The gripper closes one moving jaw against a fixed one, and this is the fixed one. It takes hot steel billets, upright, 50 to 70 mm across.

It hangs under a plate. Datum: an 8 mm dowel that stands 9 mm out of the plate's underside. Two M8 screws come down through the plate, 30 mm apart, 1.5 mm nearer the work than the dowel, and reach 13 mm below it. The plate ends 9.5 mm behind the dowel.

The moving jaw is 48 mm wide, with a 120° vee 12.7 mm deep. Its front stands 81 mm from the dowel when open, and closes by 30. Its tip is 88 mm below the plate, and yours must be level with it. Both jaws grip over the lowest 44 mm. Force is at most 1,000 N, and the billet must not slip. 400 a year.

Billets of 50 to 70 mm need a vee like the moving jaw's, so that they centre between four lines of contact. In 120° vees the two roots stand D / sin 60° apart: 57.7 to 80.8 mm. With the moving jaw's travel, the front must lie 18.7 to 25.6 mm from the dowel. It lies at 20.5, which makes the jaw 28 mm thick with its back 7.5 mm behind the dowel.

Only the lower 44 mm are toothed, with ten grooves at 4 mm pitch, 1.2 deep square to the vee's flanks (1.4 in the direction of the grip). Above, the jaw steps back 10 mm, so a tall billet touches the teeth alone. A 10 mm slot relieves the vee's root.

Gripping 66 mm below the plate gives 66 N m, about 30 MPa in the 18 × 48 mm shank, less its slot and holes.

It is milled from quenched and tempered 42CrMo4 bar. The teeth are induction hardened against scale and wear, and the jaw is blackened.

CAD program (CadQuery, mm):

```python
"""Fixed jaw: z = 0 is its tip, x = 0 its back, and x points toward the work. The dowel's axis is at x = 7.5, the plate's underside at z = 88."""

import math
import cadquery as cq

PITCH = {8: 1.25}

JAW_W = 48
JAW_H = 88
FIXED_JAW_T = 28
JAW_FACE, JAW_STEP, VEE_W, VEE_SLOPE, VEE_RELIEF = 44, 10, 44, math.tan(math.radians(30)), 10
VEE_DEPTH, TOOTH_PITCH, TOOTH_DEPTH = VEE_W / 2 * VEE_SLOPE, 4, 1.4


def jaw_outline(thick):
    half = JAW_W / 2
    return [(0, -half), (thick, -half), (thick, -VEE_W / 2), (thick - VEE_DEPTH, 0), (thick, VEE_W / 2), (thick, half), (0, half)]


def tooth_roots(thick):
    """The bottom line of each groove across a jaw's vee."""
    spots = (-JAW_W / 2, -VEE_RELIEF / 4, VEE_RELIEF / 4, JAW_W / 2)
    return [[(thick - VEE_DEPTH - TOOTH_DEPTH + abs(y) * VEE_SLOPE, y, z) for y in spots] for z in range(TOOTH_PITCH, JAW_FACE, TOOTH_PITCH)]


def jaw(thick, height):
    """A finger that stands on its tip, with a toothed 120 degree vee."""
    rise = TOOTH_DEPTH + 0.1
    half = rise / math.sqrt(1 - VEE_SLOPE ** 2)
    step = (
        cq.Workplane("XY")
        .box(2 * JAW_STEP, 2 * JAW_W, height - JAW_FACE, centered=(True, True, False))
        .translate((thick, 0, JAW_FACE))
    )
    relief = (
        cq.Workplane("XY")
        .box(2 * (VEE_DEPTH + 1), VEE_RELIEF, height, centered=(True, True, False))
        .translate((thick, 0, 0))
    )
    finger = (
        cq.Workplane("XY")
        .polyline(jaw_outline(thick)).close()
        .extrude(height)
        .edges("|Z and (<Y or >Y)").fillet(1)
        .cut(step)
        .cut(relief)
    )
    for root in tooth_roots(thick):
        sections = [
            cq.Wire.makePolygon(
                [cq.Vector(x, y, z), cq.Vector(x + rise, y, z - half), cq.Vector(x + rise, y, z + half)],
                close=True,
            )
            for x, y, z in root
        ]
        finger = finger.cut(cq.Workplane(obj=cq.Solid.makeLoft(sections, True)))
    return finger


def make_fixed_jaw():
    plate, dowel = [(9, -15), (9, 15)], [(7.5, 0)]
    return (
        jaw(FIXED_JAW_T, JAW_H)
        # plate: M8 threads, 16 deep, and their tap drill
        .faces(">Z").workplane(origin=(0, 0, JAW_H))
        .pushPoints(plate).hole(8 - PITCH[8], 16 + 2 * PITCH[8])
        .faces(">Z").workplane(origin=(0, 0, JAW_H))
        .pushPoints(plate).hole(8, 16)
        # dowel
        .faces(">Z").workplane(origin=(0, 0, JAW_H))
        .pushPoints(dowel).hole(8, 11)
    )


result = make_fixed_jaw()
```
